A crawler's camera head tilts between two side plates. On the right it turns on this part, through which its wires also pass. Distances run outward from the head's middle plane.

- Head: stainless 316, side face at 21 mm, bored 8 H7 through to the middle; the bore breaks into the head's room inside 13 mm. A recess in its face, 10.5 mm across and 0.77 deep, holds an 8 × 1 O-ring that must stay squeezed; it pushes back with 50 N.
- Side plate: a plastic bush, bore 9.94 mm as fitted, from 26 to 33.8 mm. A dry room begins at 34 mm.
- A 7.5 × 1.5 O-ring seals the turning joint at 30.5 mm.
- Seven AWG30 wires run from the dry room into the head.
- Tilt from −30 to 90°; the head weighs 0.9 kg.
- 30 m of water; 60 a year.

Wires, seal and bearing all share one axis, so this is a turned sleeve. I make it in 316 like the head, to avoid a galvanic couple at the joint.

It is pressed in, which needs no screw. The spigot is 7.5 mm long, so it ends short of the room, and is ground to 8.04 h6, giving 0.016 to 0.040 mm of interference. A 14 mm collar covers the O-ring recess and keeps that ring squeezed; it stops 0.15 mm short of the bush.

The journal is 9.86 mm, with 0.08 mm of play in the bush. Its groove, 2 mm wide with a 7.4 mm root, leaves about 1.3 mm for the 1.5 mm cord: a light squeeze, since this ring turns.

A 5 mm bore passes the wires and still leaves 1.2 mm of metal under the groove. Both mouths are chamfered 0.5 mm to spare the insulation.

The part in CadQuery (millimetres):

```python
"""Hollow trunnion."""

import math
import cadquery as cq

LEAD_IN = 0.3
BUSH_OVERSIZE = 0.06  # of a pressed plastic bush
CHEEK_IN = 27
CHEEK_OUT = 34
BUSH_FLANGE_T = 1
JOURNAL_D = 10
JOURNAL_END = CHEEK_OUT + 0.2
SPIGOT_L = 7.5
TRUNNION_COLLAR_D = 14
WIRE_BORE = 5
SPIGOT_SEAT_D = 8.04  # ground to h6 and pressed into the head's H7 bore with anti-seize paste: it turns with the head against the drag of bush and seal, and keeps its O-ring squeezed
CHEEK_Y = (CHEEK_IN + CHEEK_OUT) / 2
JOURNAL_GLAND = 1.3  # 1.27 once the bush is pressed in, which squeezes the turning O-ring 15 %
JOURNAL_GROOVE = (JOURNAL_D - 2 * JOURNAL_GLAND, (CHEEK_Y - 1, CHEEK_Y + 1))
HEAD_W = 42
HEAD_Y = HEAD_W / 2


def section(*points):
    """Half the section of a round piece, from (diameter, z) corners."""
    return cq.Workplane("XZ").polyline([(d / 2, z) for d, z in points]).close()


def land(d, z0, z1, start=0, end=0):
    """The corners of one diameter from z0 to z1, with a chamfer at either end (negative in a bore)."""
    way = math.copysign(1, z1 - z0)
    first = [(d - 2 * start, z0), (d, z0 + way * abs(start))] if start else [(d, z0)]
    return first + ([(d, z1 - way * abs(end)), (d - 2 * end, z1)] if end else [(d, z1)])


def trunnion_corners():
    """Spigot, collar, and journal with its O-ring groove."""
    journal, collar = JOURNAL_D - BUSH_OVERSIZE - 0.08, CHEEK_IN - BUSH_FLANGE_T - 0.15  # pressing closes the bush by its oversize
    root, (g0, g1) = JOURNAL_GROOVE
    return [*land(SPIGOT_SEAT_D, HEAD_Y - SPIGOT_L, HEAD_Y, LEAD_IN), *land(TRUNNION_COLLAR_D, HEAD_Y, collar),
            *land(journal, collar, g0), *land(root, g0, g1), *land(journal, g1, JOURNAL_END, 0, LEAD_IN)]


result = section(
    *trunnion_corners(), *land(WIRE_BORE, JOURNAL_END, HEAD_Y - SPIGOT_L, -0.5, -0.5)
).revolve(360, (0, 0, 0), (0, 1, 0))
```
